Design the body of a suspension arm for a small tracked robot. It joins three welded-in pieces, placed from the pivot: a hub tube with a 31.8 mm spigot at the pivot itself, a wheel axle with a 19.8 mm spigot 78 mm along and 13 mm down, and a damper pin with an 11.8 mm spigot 40 mm along and 66 mm up. At worst one wheel carries the whole robot, 2.45 kN, and the damper, pressed 18 mm to its stop, answers with 3.2 kN. The wheel's side is 38 mm from its own middle and a cover plate 53 mm, so the arm moves in the 15 mm between; its near face is to lie at 41 mm. Mud and water reach it. Yearly need: 400.

The wheel stands to one side of the plate, so twist governs, not bending in its plane. With 8 mm of thickness the lever is 41 + 4 = 45 mm and the twist 110 N·m. Over the 38 mm width at the axle that gives 110,000 / (0.29 × 38 × 8²) = 156 MPa of shear, which S355 stands. The plate leaves 3 mm to the wheel and 4 mm to the cover.

The outline is a band drawn round three circles, with radii of 24, 19 and 14 mm. That leaves 8 to 9 mm of steel round each hole for the welds, and a full web between them with no notches.

It is laser-cut. Holes of 32, 20 and 12 mm give the spigots 0.2 mm of play, enough to drop in and still sit square. Zinc goes on after welding.

CAD program (CadQuery, mm):

```python
"""Arm. The origin is on the pivot's axis, in the middle of the plate's thickness, 45 mm from the wheel's middle; x runs along, y up."""

import math
import cadquery as cq

ARM_WHEEL, ARM_EYE = cq.Vector(78, -13), cq.Vector(40, 66)  # from the pivot, with the robot standing
ARM_T = 8
ARM_HUB_SEAT = 32
ARM_AXLE_SEAT = 20
ARM_PIN_SEAT = 12


def polar(r, angle):
    return cq.Vector(r * math.cos(math.radians(angle)), r * math.sin(math.radians(angle)))


def heading(v):
    return math.degrees(math.atan2(v.y, v.x))


def tangent(a, ra, b, rb):
    """The outward direction of a belt's straight run from wheel a to wheel b, anticlockwise."""
    return heading(b - a) - math.degrees(math.acos((ra - rb) / (b - a).Length))


def belt_outline(wheels):
    """The outline of a belt round wheels (centre, radius), given anticlockwise."""
    runs = [tangent(*wheels[k - 1], *wheels[k]) for k in range(len(wheels))]
    start = wheels[-1][0] + polar(wheels[-1][1], runs[0])
    outline = cq.Workplane("XY").moveTo(start.x, start.y)
    for k, (centre, r) in enumerate(wheels):
        turn = (runs[(k + 1) % len(runs)] - runs[k]) % 360
        p = centre + polar(r, runs[k])
        outline = outline.lineTo(p.x, p.y).threePointArc(
            centre + polar(r, runs[k] + turn / 2), centre + polar(r, runs[k] + turn)
        )
    return outline.close()


def arm_plate(wheel, eye):
    pivot = cq.Vector(0, 0)
    return (
        belt_outline(((pivot, 24), (wheel, 19), (eye, 14)))
        .moveTo(pivot.x, pivot.y).circle(ARM_HUB_SEAT / 2)
        .moveTo(wheel.x, wheel.y).circle(ARM_AXLE_SEAT / 2)
        .moveTo(eye.x, eye.y).circle(ARM_PIN_SEAT / 2)
        .extrude(ARM_T / 2, both=True)
    )


result = arm_plate(ARM_WHEEL, ARM_EYE)
```
